Please design the guide rod for the lift of a laboratory evaporator. Two stand one behind the other as seen from the handle, 64 mm apart, and guide everything that goes up and down, while a lift screw midway between them carries the weight; at 300 machines a year that makes 600 rods.

Measured up from the floor of its socket in the cast base:

- Socket: 16 mm across, 3 mm deep, with a 9 mm hole through the 5 mm of metal below.
- Tie plate: 4 mm thick, underside at 341 mm, with a 9 mm hole. It joins the two rods and is the lift's upper stop, but nothing else holds it.
- Two ball bushes run on each rod, 16 mm bore and 37 mm long, 48 mm between centres. At the top of the stroke the lower one is centred at about 275 mm.

Somebody may lean on the handle with 100 N, 303 mm ahead of the point midway between the rods. The handle may sink up to 3 mm under that. The rods stand inside a closed column, dry.

Balls roll straight on this surface, so the rod is shaft steel, turned with grinding stock, hardened, and ground to 16 mm. Soft steel would be grooved by the balls.

The tie plate stiffens the pair against this push, but how much depends on how firmly its screws clamp it, so its help is left out and each rod is reckoned as a mast. A 100 N push gives 100 x 303 / 2 = 15,150 N mm per rod. Over the 272 mm from the deck to the raised lower bush that turns the carriage by 15,150 x 272 / (210,000 x 3217) = 0.0061 rad, or about 2 mm at the handle. By the same sum a 12 mm rod would let it sink nearly 6 mm.

The length is 341 mm, from socket floor to tie plate. The socket locates the foot, and a screw from below pulls the end face down square.

Both ends are alike: drilled 6.8 mm, 24 deep, and tapped M8 for 19 mm. An M8 x 20 screw then goes 15 mm in at the base and 16 mm at the plate without bottoming, and the rod fits either way up.

The outer edges of both ends have a 1 mm x 45° chamfer, because a sharp edge can damage the ball bushes or knock balls out when they are slid on. That still leaves 2 mm of full diameter in the socket.

The part in build123d (millimetres):

```python
"""Guide rod."""

from math import hypot, radians, sin, tan
from build123d import *

DECK_Z = 67
LIFT_DOWN, LIFT_UP = 45, 75  # the lift's travel down and up from CARRIAGE_Z; at the bottom the column is 10 above the base's deck, and it moves only while its switch is held
POST_TOP = 200
ROD_D = 16
ROD_SINK = 3
ROD_CHAMFER = 1  # leads the ball bushes on
CARRIAGE_H = 85
CARRIAGE_Z = POST_TOP + LIFT_DOWN
ROD_TOP = CARRIAGE_Z + CARRIAGE_H + LIFT_UP


def arcs(points):
    """The profile with each rounded corner worked out as an arc."""
    out = []
    for i, p in enumerate(points):
        if len(p) != 3:
            out.append(p)
            continue
        corner = Vector(p[:2])
        a, b = [(Vector(q[:2]) - corner).normalized() for q in (points[i - 1], points[(i + 1) % len(points)])]
        half = radians(a.get_angle(b)) / 2
        start, end = corner + a * p[2] / tan(half), corner + b * p[2] / tan(half)
        mid = corner + (a + b).normalized() * p[2] * (1 / sin(half) - 1)
        out += [(start.X, start.Y), (end.X, end.Y, mid.X, mid.Y)]
    return out


def path(points, close=False):
    points = arcs(points)
    pairs = zip(points, points[1:] + [points[0][:2]] * close)
    return Wire([Edge.make_three_point_arc(a[:2], b[2:], b[:2]) if len(b) == 4 else Edge.make_line(a[:2], b) for a, b in pairs if hypot(a[0] - b[0], a[1] - b[1]) > 1e-6])


def outline(points):
    face = Face(path(points, close=True))
    return face if face.normal_at().Z > 0 else -face


def turned(section):
    with BuildPart() as body:
        with BuildSketch(Plane.XZ):
            add(section if isinstance(section, Face) else outline(section))
        revolve(axis=Axis.Z)
    return body.part


def solid(points):
    """A profile turned about z and filled to the axis."""
    return turned([(0, points[0][1]), *points, (0, points[-1][1])])


def drilled(places, d, depth, tap=0, tap_depth=0, sink=0):
    """Drills the piece in hand along -z of each place; a thread is drawn at its major diameter."""
    mouth = [(tap / 2, 0), (tap / 2, -tap_depth), (d / 2, -tap_depth)] if tap else [(sink / 2, 0), (d / 2, (d - sink) / 2)] if sink else [(d / 2, 0)]
    drill = solid([*mouth, (d / 2, -depth), (0, -depth - 0.3 * d)])
    add([place * drill for place in places], mode=Mode.SUBTRACT)


FLIP = Rot(180, 0, 0)

length = ROD_TOP - DECK_Z + ROD_SINK
with BuildPart() as rod:
    add(solid([(ROD_D / 2 - ROD_CHAMFER, 0), (ROD_D / 2, ROD_CHAMFER), (ROD_D / 2, length - ROD_CHAMFER), (ROD_D / 2 - ROD_CHAMFER, length)]))
    drilled([FLIP, Pos(0, 0, length)], 6.8, 24, 8, 19)

result = rod.part
```
